Refrigerant vapour leaves an evaporator inside a cold chamber and has to reach the suction pipe in the machinery bay next door. This short pipe makes the connection through the insulated wall.

The datum is the centre of the coil outlet's mouth, a copper tube of 8.2 mm bore that faces the cabinet's back. The wall begins 18.7 mm to the right of it and is 50 mm thick, with foam inside. Its passage is 28 mm wide, and the axis lies 24 mm behind the mouth. The suction pipe, also copper with an 8.2 mm bore, is joined in the bay; that joint must stay at least 50 mm clear of the wall, because of the torch. The pressure reaches about 10 bar at standstill. One goes into each of 1,500 cabinets a year.

Both neighbours are copper with an 8.2 mm bore, so an 8 mm copper pipe slips into each and leaves 0.1 mm all round for the brazing metal. No fittings are needed. With a 0.9 mm wall, 10 bar cause a hoop stress of only 1 x 8 / 1.8 = 4.4 MPa.

The pipe goes 8 mm into the coil's outlet, then turns right through one bend. The bend's radius is 16 mm, twice the diameter, which a tube bender makes without wrinkles. It ends 2.7 mm before the wall, so the pipe is straight all the way through the passage.

The long leg ends 140 mm to the right of the datum. The suction pipe is pushed 8 mm over it, which puts the joint's near end 63 mm beyond the wall, well away from the foam. Both ends are straight for at least 16 mm, enough for the sockets.

CAD program (CadQuery, mm):

```python
"""Tail. The origin is the centre of the long leg's end, in the bay; x runs to the right and y to the cabinet's back.
The datum, the centre of the coil outlet's mouth, is at (-140, -24, 0)."""

import cadquery as cq

PIPE_D = 8
TUBE_WALL = 0.9
SOCKET = 8
TAIL_L = 140
TAIL_RUN = [(-TAIL_L, -2 * SOCKET - 2 * PIPE_D, 0), (-TAIL_L, 0, 0), (0, 0, 0)]

radius = 2 * PIPE_D
path = (
    cq.Workplane("XY")
    .moveTo(*TAIL_RUN[0][:2])
    .lineTo(-TAIL_L, -radius)
    .tangentArcPoint((-TAIL_L + radius, 0), relative=False)
    .lineTo(0, 0)
)
d = PIPE_D
wall = TUBE_WALL

result = (
    cq.Workplane("ZX", origin=TAIL_RUN[0])
    .circle(d / 2)
    .circle(d / 2 - wall)
    .sweep(path)
)
```
